One of two posts that carry a bridge with a moving head, 200 a year, indoors. Take y back from the bridge's front and z from the deck's top. The base's side wall meets the post's inner face: M6 threads at y 19 and 58, z −88 and −30, and 5 mm dowels at 19/−14 and 58/−74. On top, at z 365, sits a beam end 34 mm wide, from y 7.5 to 100, with M6 screws at y 19 and 58 and dowels 10 mm inboard at 19, outboard at 58. The outer face holds a 5 kg screen, 144 mm outboard, by M5 at y 19 and 58, z 262 and 342, and a pendant's hanger by M4 at y 81, z 275 and 315, 160 N each. In all it bears 220 N down and 18 N sideways, and sway must stay well under 0.1 mm.

All the heavy screws lie in two lines, y 19 and 58, so I place solid webs there, 17 and 15 mm wide, and leave the section hollow elsewhere. Extruding does this in one step. The 6063 post is 34 × 90 mm, as wide as the beam end, and 465 mm long.

Sideways it is thinnest. Even with its top free to tilt, 18 N over 395 mm moves it 18 × 395³ / (3 × 69,000 × 232,600) = 0.02 mm.

The foot screws enter from outside through counterbores 9 mm deep, so their heads don't stand out. At the top the webs take the beam's M6 threads from above. Foot dowel holes are a sliding fit and those at the top are tight, so the post slides onto the wall's pins and carries its own for the beam. The hanger's M4 screws use the full 5 mm side wall.

CAD program (CadQuery, mm):

```python
"""Right column."""

import cadquery as cq

PITCH = {5: 0.8, 6: 1}
DOWEL_TIGHT, DOWEL_FREE, DOWEL_CORE = 4.98, 5.02, 4.8
DOWEL_LENGTH = 16

BRIDGE_Z = 414
COLUMN_W, COLUMN_Y, COLUMN_FOOT, COLUMN_GROOVE = 34, (10, 100), -100, 27
COLUMN_WEBS = (19, 58)
DUCT_Y = 81
BEAM_HALF = 49
COLUMN_TOP = BRIDGE_Z - BEAM_HALF
COLUMN_H = COLUMN_TOP - COLUMN_FOOT
SCREEN_Z = BRIDGE_Z - 112
PENDANT_Z = BRIDGE_Z - 54

# The faces that are drilled, each with its normal out of the column
right_face = cq.Workplane("YZ", origin=(COLUMN_W / 2, 0, 0))
left_face = cq.Workplane(cq.Plane(origin=(-COLUMN_W / 2, 0, 0), xDir=(0, -1, 0), normal=(-1, 0, 0)))
top_face = cq.Workplane("XY", origin=(0, 0, COLUMN_TOP))


def drilled(body, face, points, profile):
    """One hole of this half section (radius, depth from the face) at each point."""
    tool = (
        cq.Workplane("XZ")
        .polyline([(r, -depth) for r, depth in profile])
        .close()
        .revolve(360, (0, 0, 0), (0, 1, 0))
        .val()
    )
    return body.copyWorkplane(face).pushPoints(points).cutEach(lambda loc: tool.moved(loc), True)


def tap(body, face, points, m, reach):
    """Blind tapped holes, with two pitches past the screw's tip and three more of core hole."""
    r, pitch = m / 2, PITCH[m]
    end, core = reach + 2 * pitch, r - pitch / 2
    profile = [(0, 0), (r, 0), (r, end), (core, end), (core, end + 3 * pitch), (0, end + 3 * pitch + 0.6 * core)]
    return drilled(body, face, points, profile)


def ream(body, face, points, d):
    """Blind dowel holes, with the core hole 0.5 past the reamer."""
    r, core, depth = d / 2, DOWEL_CORE / 2, DOWEL_LENGTH / 2 + 2
    profile = [(0, 0), (r, 0), (r, depth), (core, depth), (core, depth + 0.5), (0, depth + 0.5 + 0.36 * core)]
    return drilled(body, face, points, profile)


def hollow(y, width, depth, radius):
    return (
        cq.Workplane("XY", origin=(0, y, COLUMN_FOOT))
        .rect(width, depth)
        .extrude(COLUMN_H)
        .edges("|Z")
        .fillet(radius)
    )


def column_profile():
    grooves = (
        cq.Workplane("XY", origin=(0, 0, COLUMN_FOOT))
        .pushPoints([(-COLUMN_W / 2, COLUMN_GROOVE), (COLUMN_W / 2, COLUMN_GROOVE)])
        .circle(1)
        .extrude(COLUMN_H)
    )
    return (
        cq.Workplane("XY", origin=(0, sum(COLUMN_Y) / 2, COLUMN_FOOT))
        .rect(COLUMN_W, COLUMN_Y[1] - COLUMN_Y[0])
        .extrude(COLUMN_H)
        .edges("|Z")
        .fillet(2)
        .cut(grooves)
        .cut(hollow(39, 24, 24, 3))
        .cut(hollow(DUCT_Y, 24, 30, 1))  # rear hollow: empty here, the cable duct in the other post
    )


part = column_profile()

# Column screws: M6 clearance with counterbores
part = (
    part.copyWorkplane(right_face)
    .pushPoints([(y, z) for y in COLUMN_WEBS for z in (-88, -30)])
    .cboreHole(6.6, 11, 9)
)

# Post screws: M6 x 65 through a grip of 53
part = tap(part, top_face, [(0, y) for y in COLUMN_WEBS], 6, 65 - 53)

# Foot and top dowels
part = ream(part, left_face, [(-y, z) for y, z in zip(COLUMN_WEBS, (-14, -74))], DOWEL_FREE)
part = ream(part, top_face, list(zip((-10, 10), COLUMN_WEBS)), DOWEL_TIGHT)

# Screen arm screws: M5 x 16 through an arm of 5
part = tap(part, right_face, [(y, SCREEN_Z + dz) for y in COLUMN_WEBS for dz in (-40, 40)], 5, 16 - 5)

# Hanger screws: M4 through the wall of the rear hollow
part = (
    part.copyWorkplane(right_face)
    .pushPoints([(DUCT_Y, PENDANT_Z + dz) for dz in (-45, -85)])
    .hole(4, 5)
)

result = part
```
